A round knife moves down a standing block of roast meat. Just below its edge a shoe rides on the uncut surface. How far the shoe stands behind the edge is the slice thickness.

Datum: the inner corner of the head's bracket. Sizes are forward / up, in mm.

- Cutting edge: 68.7/15.2.
- Slices from 1 to 8, set by hand and then locked.
- Two side plates, outer faces 153.5 apart, guide the shoe. Each has a 4 mm pin at 42/7.
- At 18/7 the right plate takes an M4 thumb screw. The left one has a shoulder screw, 5.5 across and 4 long.
- The bracket's floor is at height 0 and its upright at 0 forward. A splash guard starts at height 14.
- Push from the meat: 30 N.
- Washed daily; 120 a year.

The shoe needs a smooth front and two guided legs, so I fold a U from a strip of 3.04 mm 304. The strip is 12 mm high, from 1 to 13. It clears the bracket below and the splash guard above by 1 mm each, and its top is 2 mm under the cutting edge. Inside, the U is 154 mm wide. At 153.5 mm, the same as across the side plates, it has no play to slide, so I draw it 0.45 mm wider than the plates and allow 0.3 to 0.6 mm.

A long slot in each leg, 4.2 mm wide, runs over the pin and the screw behind it, so the shoe stays square as it slides. A screw on each side locks it.

A shoulder screw on the left is not enough. It is 1 mm longer than the leg is thick, so it guides without clamping. The left leg can still slide, so 30 N in the middle bends the front strip (L = 157 mm, I = 28 mm⁴) back by 5PL³/192EI = 0.56 mm there, and the legs' own bending adds to that. A 1 mm slice comes out more than half as thick again. So I ask the head's designer for a lock on the left too: a knurled M4x8 screw in place of the shoulder screw, in the same thread, with a head of at most 12 mm to clear the bracket's floor. The left slot is drawn for it, 4.2 mm wide throughout, which is too narrow for the shoulder screw. With both legs locked the strip gives PL³/192EI = 0.11 mm. The legs, taken as hinged at their screws h = 48 mm behind the strip, add PL²/(32EI(2/L + 3/h)) = 0.06 mm. A 1 mm slice then comes out 0.17 mm too thick in the middle.

The slots allow 9.5 mm of travel, and their ends are the stops. The front face then stands 0.5 to 10 mm behind the edge. Fully back, the legs still clear the bracket's upright by 3 mm.

The part in build123d (millimetres):

```python
"""Shoe."""

from build123d import *

SKIN = 1.52
SHEET = 1.9
BRACKET = 3.04
GUSSET = 4.76
BEND_R = {SKIN: 2, SHEET: 2, BRACKET: 4}
CHEEK_X = 72
SHOE_Z = (1, 13)
SHOE_FACE = 65.7
SHOE_RANGE = (-7, 2.5)
SHOE_PINS = (18, 42)
SHOE_PLAY = 0.45  # the U is so much wider inside than across the side plates
WAYS = {"+X": (1, 0, 0), "-X": (-1, 0, 0), "+Y": (0, 1, 0), "-Y": (0, -1, 0), "+Z": (0, 0, 1), "-Z": (0, 0, -1)}


def outline(corners):
    """A polygon; a third number rounds that corner."""
    with BuildSketch() as sketch:
        Polygon(*[corner[:2] for corner in corners], align=None)
        for u, v, radius in (corner for corner in corners if len(corner) == 3):
            fillet(sketch.vertices().sort_by_distance((u, v, 0))[0], radius)
    return sketch.sketch


def slots(width, between, points, angle=0):
    with BuildSketch() as sketch:
        with Locations(*points):
            SlotCenterToCenter(between, width, rotation=angle)
    return sketch.sketch


def folded(path, gauge):
    """The section of a bent sheet whose metal lies to the left of the path."""
    points = [Vector(*point) for point in path]
    ways = [(b - a).normalized() for a, b in zip(points, points[1:])]
    near, far = [], []
    for point, before, after in zip(points, ways[:1] + ways, ways + ways[-1:]):
        mitre = Vector(-before.Y - after.Y, before.X + after.X) / (1 + before.dot(after))
        turn, inner = before.cross(after).Z, BEND_R[gauge]
        radii = [(), ()] if abs(turn) < 1e-6 else [(inner + gauge,), (inner,)][::1 if turn > 0 else -1]
        near.append((point.X, point.Y, *radii[0]))
        far.append((point.X + mitre.X * gauge, point.Y + mitre.Y * gauge, *radii[1]))
    return outline(near + far[::-1])


def both_sides(right):
    """A path from left to right, from its right half."""
    return [(-u, *rest) for u, *rest in right[::-1]] + list(right)


def across(axis, level):
    return {"X": Plane.YZ.offset(level), "Y": Plane.XZ.offset(-level), "Z": Plane.XY.offset(level)}[axis]


def pad(axis, start, end, sketch, mode=Mode.ADD):
    extrude(across(axis, min(start, end)) * sketch, amount=abs(end - start), dir=WAYS["+" + axis], mode=mode)


def cut(axis, start, end, sketch):
    pad(axis, start, end, sketch, Mode.SUBTRACT)


SHOE_LEVEL = sum(SHOE_Z) / 2
SHOE_HALF = CHEEK_X + GUSSET + SHOE_PLAY / 2 + BRACKET

ends = (SHOE_PINS[0] - SHOE_RANGE[1], SHOE_PINS[1] - SHOE_RANGE[0])
with BuildPart() as shoe:
    pad("Z", *SHOE_Z, folded(both_sides([(SHOE_HALF, SHOE_FACE), (SHOE_HALF, 10)])[::-1], BRACKET))
    cut("X", -SHOE_HALF, SHOE_HALF, slots(4.2, ends[1] - ends[0], [(sum(ends) / 2, SHOE_LEVEL)]))

result = shoe.part
```
